The right leg of a walking toy robot hangs on a crank and, at its top, works the arm's lever. Datum: the hip pin's axis at the crank's outer face. Give positions back, up and outward from there.

- Hip: an acetal stud of 5.2 mm points outward. A cap, 8.8 mm across, closes it at 5.5 mm.
- Top: the lever's stud, 6.4 mm, lies 17 mm back and 44 mm up. It points inward from the lever's face at 4.7 mm, and its cap closes it at 0.
- Ankle: a tongue 10.6 mm wide fore and aft, 5.4 mm thick and 8 mm long is pushed in by hand and must hold. Its root is centred 2.9 mm back, 37.3 mm down and 2.2 mm outward. It points up and forward, 39° from the vertical.

The hip runs at up to 54 rpm. Standing on this leg, the figure puts 2 N on it and a sideways moment of 70 N mm. It should look like a machine's leg with a knee, though none needs to bend. 100,000 a year.

With no bending knee, one ABS moulding can run from the arm's lever to the ankle. That keeps the two pivots and the socket in line and saves joints.

The bores are 5.45 and 6.65 mm, a quarter of a millimetre over their studs, and each tapers the way its stud does. At the hip the leg bears on 5.1 mm of the 5.5 mm available, and the cap sits in a recess. The pivots are 44 mm apart in height, so the 70 N mm puts only about 1.6 N sideways on each.

Above the hip the leg is a lattice bar 4.2 mm thick, which fits between cap and lever. The thigh is a shell, open on the inner side, with a 2 mm outer wall. Knee disc, ribs and shock absorber are moulded on.

The ankle's box has a socket 8.5 mm deep. Its rounded corners are bitten by the tongue's sharp ones. The socket lies across the draw, so it needs the mould's one slide.

The model, in CadQuery:

```python
"""Right leg. X runs backward, Y up and Z inward; the origin is on the hip pin's axis, 2.2 mm outward of the crank's outer face.

It is drawn as the left leg, whose Z points outward, and then mirrored.
"""

import math
import cadquery as cq

DRAFT = 1
LONG_DRAFT = 0.6  # on bores, studs and long thin walls
GRIP = 0.02  # the body of a pressed peg over its socket
SQUARE_CORNER = 0.4
PLAY = 0.25
STUD_D, HIP_D = 6.4, 5.2  # the pivots of levers and legs: hollow studs, into which caps snap
CAP_D = 8.8
LEG_TOP = (17, 44)  # from the hip
CRANK_X, CRANK_T, HIP_L = 29.9, 2.9, 5.5
LEG_X = 35
LEG_INNER, HIP_FACE = -2, CRANK_X + CRANK_T + HIP_L - LEG_X - 0.2  # the leg's inner face and the seat of its cap, from its middle
KNEE, THIGH_KNOB = (-15.7, -12), (-15.5, 7)  # from the hip
SHIN_BOX, SHIN_TILT, SHIN_SIZE = (-0.6, -33), 39, (14, 11, 9)
TONGUE = (10.6, 8, 5.4)  # of the ankle bracket, in the shin's box


def polar(radius, angle, centre=(0, 0)):
    return (centre[0] + radius * math.cos(math.radians(angle)), centre[1] + radius * math.sin(math.radians(angle)))


def turned(point, angle, centre=(0, 0)):
    """A point given in a frame that lies at centre and is turned by angle."""
    return polar(point[1], angle + 90, polar(point[0], angle, centre))


def signed_area(corners):
    return sum(a[0] * b[1] - a[1] * b[0] for a, b in zip(corners, corners[1:] + corners[:1])) / 2


def outline(*corners):
    """A closed face through (x, y), or (x, y, radius) where the corner is rounded."""
    points = [cq.Vector(c[0], c[1], 0) for c in corners]
    if signed_area(corners) < 0:
        points.reverse()
    face = cq.Face.makeFromWires(cq.Wire.makePolygon(points, close=True))
    for x, y, *radius in corners:
        if radius:
            corner = min(face.Vertices(), key=lambda v: math.dist(v.toTuple()[:2], (x, y)))
            face = face.fillet2D(radius[0], [corner])
    return face


def disc(d, at=(0, 0)):
    circle = cq.Wire.makeCircle(d / 2, cq.Vector(at[0], at[1], 0), cq.Vector(0, 0, 1))
    return cq.Face.makeFromWires(circle)


def square_seat(width, height, at=(0, 0)):
    return panel(width - GRIP, height - GRIP, at, SQUARE_CORNER)


def panel(width, height, at=(0, 0), radius=0, turn=0):
    """A rectangle: a face if its corners are rounded, else the list of its corners."""
    corners = [turned((a * width / 2, b * height / 2), turn, at) for a, b in ((1, 1), (-1, 1), (-1, -1), (1, -1))]
    return outline(*[(*c, radius) for c in corners]) if radius else corners


def strip(a, b, width):
    return panel(math.dist(a, b), width, ((a[0] + b[0]) / 2, (a[1] + b[1]) / 2), turn=math.degrees(math.atan2(b[1] - a[1], b[0] - a[0])))


def frustum(corners, height, taper):
    """A body with flat sides and sharp corners, which stands on Z = 0."""
    inset = abs(height) * math.tan(math.radians(taper)) * (1 if signed_area(corners) > 0 else -1)
    near, far = [], []
    for a, p, b in zip(corners[-1:] + corners[:-1], corners, corners[1:] + corners[:1]):
        before = math.atan2(p[1] - a[1], p[0] - a[0])
        after = math.atan2(b[1] - p[1], b[0] - p[0])
        x, y = polar(inset / math.cos((after - before) / 2), math.degrees((before + after) / 2) + 90, p)
        near.append(cq.Vector(p[0], p[1], 0))
        far.append(cq.Vector(x, y, height))
    sides = [[near[i - 1], near[i], far[i], far[i - 1]] for i in range(len(near))]
    faces = [cq.Face.makeFromWires(cq.Wire.makePolygon(loop, close=True)) for loop in [near, far] + sides]
    return cq.Solid.makeSolid(cq.Shell.makeShell(faces))


def drafted(sketch, start, end, taper=DRAFT, edge=0, bevel=0):
    """A face, or a list of sharp corners, extruded from Z = start to end, narrowing as it goes; its far edge may be rounded or bevelled."""
    height = end - start
    if isinstance(sketch, cq.Face):
        solid = cq.Solid.extrudeLinear(sketch, cq.Vector(0, 0, height), taper)
    else:
        solid = frustum(sketch, height, taper)
    part = cq.Workplane(obj=solid.translate(cq.Vector(0, 0, start)))
    far = ">Z" if height > 0 else "<Z"
    if edge:
        part = part.faces(far).edges().fillet(edge)
    if bevel:
        part = part.faces(far).edges().chamfer(bevel)
    return part


def two_sided(sketch, low, high, **finish):
    """A body that is widest on the parting plane."""
    return drafted(sketch, 0, high, **finish).union(drafted(sketch, 0, low, **finish))


def window(corners, low, high):
    """An opening that is narrowest on the parting plane."""
    return two_sided(corners, low, high, taper=-DRAFT)


def sector(inner, outer, start, end, mouth, floor):
    """Part of a ring, narrowing from Z = mouth to floor."""
    inset = abs(floor - mouth) * math.tan(math.radians(DRAFT))
    ring = (
        cq.Workplane("XZ")
        .polyline([(inner, mouth), (outer, mouth), (outer - inset, floor), (inner + inset, floor)])
        .close()
        .revolve(360, (0, 0, 0), (0, 1, 0))
    )
    return ring.intersect(drafted([(0, 0), polar(2 * outer, start), polar(2 * outer, end)], mouth, floor))


def spindle(a, b, *profile):
    """A round body that lies in the parting plane on the line from a to b; profile: (distance from a, diameter)."""
    return (
        cq.Workplane("XY")
        .polyline([(profile[0][0], 0), *[(s, d / 2) for s, d in profile], (profile[-1][0], 0)])
        .close()
        .revolve(360, (0, 0, 0), (1, 0, 0))
        .rotate((0, 0, 0), (1, 0, 0), -90)
        .rotate((0, 0, 0), (0, 0, 1), math.degrees(math.atan2(b[1] - a[1], b[0] - a[0])))
        .translate((a[0], a[1], 0))
    )


def shin(along, up):
    return turned((along, up), SHIN_TILT, SHIN_BOX)


def shin_socket(reach=0):
    """The room for the ankle's tongue, drawn out of the shin's box by reach."""
    wide, long, thick = TONGUE
    return (
        drafted(square_seat(wide, thick), -reach, long + 0.5, taper=0)
        .rotate((0, 0, 0), (1, 0, 0), -90)
        .rotate((0, 0, 0), (0, 0, 1), SHIN_TILT)
        .translate((*shin(0, -SHIN_SIZE[1] / 2), 0))
    )


inner, blade = LEG_INNER, 2.2
wide, tall, thick = SHIN_SIZE

# Lattice bar up to the shoulder lever
leg = two_sided(outline((-1.5, 12), (0.6, 25.5, 3), (10, 45.5), (20.5, 40.5), (16.6, 23, 6), (6.5, 3), (-1.5, 3)), inner, blade)
leg = leg.union(two_sided(disc(11, LEG_TOP), inner, blade))
for corners in (((10.4, 40.6), (8.8, 37), (12, 36.4), (12.4, 37.8)), ((8, 35.4), (6.4, 32), (9, 31.4), (11.6, 34.8)), ((5.6, 30.2), (3.6, 26), (4.6, 26), (7, 30)),
                ((13.4, 35.4), (11, 31.2), (15.6, 29.2), (17.2, 36.4)), ((2.6, 22.6), (1.4, 16.6), (5, 16.6), (4.8, 20.6)), ((7, 18.8), (6.6, 10), (11.4, 18.6))):
    leg = leg.cut(window(corners, inner, blade))
leg = leg.union(drafted(disc(8.6, (10, 25)), blade, 3, edge=0.4))
for mouth in (inner, 3):
    slot_d = 2.8 + 2 * abs(mouth) * math.tan(math.radians(DRAFT))
    leg = leg.cut(cq.Workplane("XY", origin=(10, 25, mouth)).slot2D(2.4 + slot_d, slot_d, 90).extrude(-mouth, taper=DRAFT))

# Thigh, knee and calf: a shell that is open on the inner side
thigh = [(-5, 17.4), (-14, 10.4), (-16.8, 4.5), (-16.6, -8), (-14.6, -15.5), (-7.4, -19.5), (-3.6, -28), (3.8, -24), (3.2, -20.5), (-5, -12.5), (-4.6, -9.6), (1.5, -7.6), (7, 0), (2, 14)]
leg = leg.union(drafted(thigh, 0, 4.4, bevel=0.7))
leg = leg.union(drafted(thigh, 0, inner))
leg = leg.union(two_sided(disc(5.4, THIGH_KNOB), inner, 5.4, edge=0.6))
leg = leg.union(two_sided(disc(9, KNEE), inner - 0.4, 5.8, edge=0.6))
leg = leg.union(drafted(disc(5.4, KNEE), 5.8, 6.3))
leg = leg.union(drafted(disc(3, KNEE), 6.3, 7, edge=0.6))
for k in range(4):
    leg = leg.union(two_sided(panel(1.5, 3, turned((2.5 * k, 0), -142, (-5.6, 16.5)), 0.5, 38), inner, 4.8, edge=0.4))
for k in range(3):
    leg = leg.union(two_sided(panel(1.5, 5, turned((3 * k, 0), -45, (-3, -15.4)), 0.5, -45), inner, 4.8, edge=0.4))
for a, b in (((-13.6, 1), (-13.4, -6)), ((-10.8, 2), (-10.4, -7))):
    leg = leg.cut(drafted(strip(a, b, 1.3), 4.4, 3.7))
for corners in (((-5.4, 15.2), (-12.6, 9.4), (-15, 4), (-15, -2.4), (-6.4, -2.4), (-5.4, 3), (-1.4, 6), (3, 5.6), (0.6, 12.8)), ((-15, -3.6), (-15, -7.4), (-10.6, -8.6), (-6.8, -6.4), (-6, -3.6)),
                ((-10.2, -9.8), (-6.4, -7.8), (-6.4, -12.6), (-9.4, -16.4), (-11.4, -15.2)), ((-5.8, -14), (1.6, -21), (1.8, -23.2), (-2.8, -25.8), (-6, -18.6), (-8.2, -17.2))):
    leg = leg.cut(drafted(corners, inner, 2.4))
leg = leg.cut(sector(4.5, 6.3, 225, 280, inner, 1.6))
leg = leg.cut(drafted(disc(5.8, KNEE), inner - 0.4, 4))
leg = leg.cut(drafted(disc(2.6, THIGH_KNOB), inner, 3.6))
leg = leg.cut(drafted(disc(CAP_D + 0.8), 4.4, HIP_FACE))
# Each bore narrows the way its stud does.
leg = leg.cut(drafted(disc(HIP_D + PLAY), inner, HIP_FACE, taper=LONG_DRAFT))
leg = leg.cut(drafted(disc(STUD_D + PLAY, LEG_TOP), blade, inner, taper=LONG_DRAFT))

# Shock absorber in front of the shin
leg = leg.union(spindle((-16.2, -15), shin(-4.6, tall / 2), (0, 3.6), (4.4, 3.6), (4.4, 2.6), (6, 2.6), (6.4, 7), (7.4, 7), (7.8, 4.2), (8.8, 4.2), (9.2, 7), (10.2, 7), (10.6, 2.6), (16.4, 2.6)))
leg = leg.union(two_sided([shin(-6.8, 5), shin(-6, 8.2), shin(-3.4, 8.2), shin(-2, 5)], -2, 2, edge=0.5))

# Box for the ankle's tongue
leg = leg.union(two_sided(panel(wide, tall, SHIN_BOX, 0.6, SHIN_TILT), -thick / 2, thick / 2, edge=0.4))
leg = leg.union(two_sided(panel(wide + 2.4, 1.4, shin(0, 0.7 - tall / 2), 0.5, SHIN_TILT), -thick / 2 - 0.6, thick / 2 + 0.6, taper=LONG_DRAFT))
leg = leg.cut(shin_socket(1))
for side in (1, -1):
    leg = leg.cut(drafted(panel(3.4, 6.4, shin(side * 3.1, -0.4), turn=SHIN_TILT), thick / 2, TONGUE[2] / 2 - 0.1))
    leg = leg.cut(drafted(panel(2, 5.6, shin(side * 4.2, -0.2), turn=SHIN_TILT), -thick / 2, 0.6 - thick / 2))
leg = leg.cut(drafted(panel(3.8, 6.6, shin(0, -0.5), turn=SHIN_TILT), -thick / 2, 0.1 - TONGUE[2] / 2))

result = leg.mirror("XY")
```
